An aluminium gripper jaw is driven by the round tip of a hardened steel lever, and the tip must not bear on the aluminium. Design the piece between them; two per gripper, 2,000 a year.

Datum: the level of its mouth, facing down. The jaw's pocket is 4.65 mm long along the stroke and 2.7 mm deep above the mouth. Its two end walls are flat over a width of 3 mm, with rounded corners beyond.

The lever's tip is 2.2 mm in diameter and 2.9 mm wide. It enters from below. Its centre moves between 0.76 and 1.25 mm above the mouth, and its crown rises to 1.9 mm. It pushes along the stroke, both ways, with up to 97 N, while it slides up and down. The play should be about 0.05 mm, as it adds to the jaw's lost motion. The contact is greased once, for life.

The contact is a line 2.9 mm long at about 1,050 MPa (33 N/mm on a 1.1 mm radius, steel on steel), so the piece must be hardened. I use 420 stainless, milled on the end of a bar and parted off. Vacuum hardening to 52 HRC keeps the slot's width.

It is a small fork, 4.6 mm long, 3 mm wide and 2.7 mm high. Its 3 mm width just covers the tip and fits between the pocket's rounded corners. The remaining 0.05 mm along the stroke is for adhesive. The pocket's walls carry the load, so prongs of 1.18 mm are enough.

The slot is 2.25 mm wide and 2.15 mm deep, which clears the crown by 0.25 mm. Its flat sides run from 0.3 to 1.6 mm above the mouth and cover the whole path of the contact. The 0.55 mm root radii start above that. Chamfers of 0.3 mm lead the tip into the mouth and the fork into its pocket.

CAD program (CadQuery, mm):

```python
"""Jaw insert. Origin: middle of the fork's mouth."""

import cadquery as cq

edge = 0.3              # chamfer of the slot's mouth and of the back's two edges
tip_d = 2.2
tip_play = 0.05
relief_z = 23.2
jaw_pocket_z = 25.9
insert_w = 4.6
insert_l = 3
fork_z, fork_r = 25.35, 0.55                        # the root of its slot
insert_h = jaw_pocket_z - relief_z


def insert_body():
    """A fork that is open toward -Y, with a lead-in at its mouth and another at its back."""
    slot = (
        cq.Workplane("XY")
        .box(tip_d + tip_play, 2 * (fork_z - relief_z), insert_l)
        .edges("|Z")
        .fillet(fork_r)
    )
    return (
        cq.Workplane("XY")
        .box(insert_w, insert_h, insert_l, centered=(True, False, True))
        .faces(">Y")
        .edges("|Z")
        .chamfer(edge)
        .cut(slot)
        .faces("<Y")
        .edges("|Z")
        .edges(">>X[1] or >>X[2]")
        .chamfer(edge)
    )


result = insert_body()
```
